Inside a magnetic piston a steel core must be centred in a steel sleeve and clamped to it, without steel joining the two. This part does that, and the magnets stand on it.

Datum: the sleeve's inner ledge, on which the part lies, z towards the magnets. The sleeve's bore is 23.1 mm and the ledge has an 18 mm hole. The core's 8.94 mm stub passes through the middle, and its shoulder, 12.5 mm across the flat, presses down with 2 kN from a screw. Arc magnets, 13 mm inside and 23 mm outside, rest on the same face. There is up to 5 mm of height; what you don't use makes the piston shorter.

The load is steady once assembled, at up to 70 °C. Numbers: 1,500 a year.

The part must not carry flux, so it is aluminium, 6061-T6: turned and bored in one chucking, then faced to thickness.

Bending sets the thickness. The core presses at a mean radius of 5.5 mm and the ledge supports at 10.2 mm. For a ring 4 mm thick the hoop stress at the bore is 6 x 2,000 x 4.7 / (2π x 4² x 4.5 x ln(11.5/4.5)), about 130 MPa, half the alloy's yield. At 2.5 mm it would be about 340 MPa and yield.

The outside is 23.04 mm, 0.03 mm clear of the sleeve all round, and the bore is 9 mm on the 8.94 mm stub. These two close fits centre the inner pole in the outer one. All edges have 0.3 mm chamfers, so the plate sits flat in the sleeve's corner and under the core's shoulder.

The model, in CadQuery:

```python
"""Ring plate. Non-magnetic ring behind the magnets. It centres the poles, and the core's shoulder clamps the sleeve through it."""

import cadquery as cq

EDGE = 0.3  # edge break and lead-in
CLOSE_PLAY = 0.06  # on diameter, off the inner piece of each fit; nickel takes 0.01 of it
BOND_GAP = 0.1  # on diameter, and between magnet segments
STUB_D = 9
MAGNET_D = 23
PLATE_T = 4
SLEEVE_BORE = MAGNET_D + BOND_GAP
PLATE_D = SLEEVE_BORE - CLOSE_PLAY

result = (
    cq.Workplane("XY")
    .circle(PLATE_D / 2)
    .circle(STUB_D / 2)
    .extrude(PLATE_T)
    .edges("%CIRCLE")
    .chamfer(EDGE)
)
```
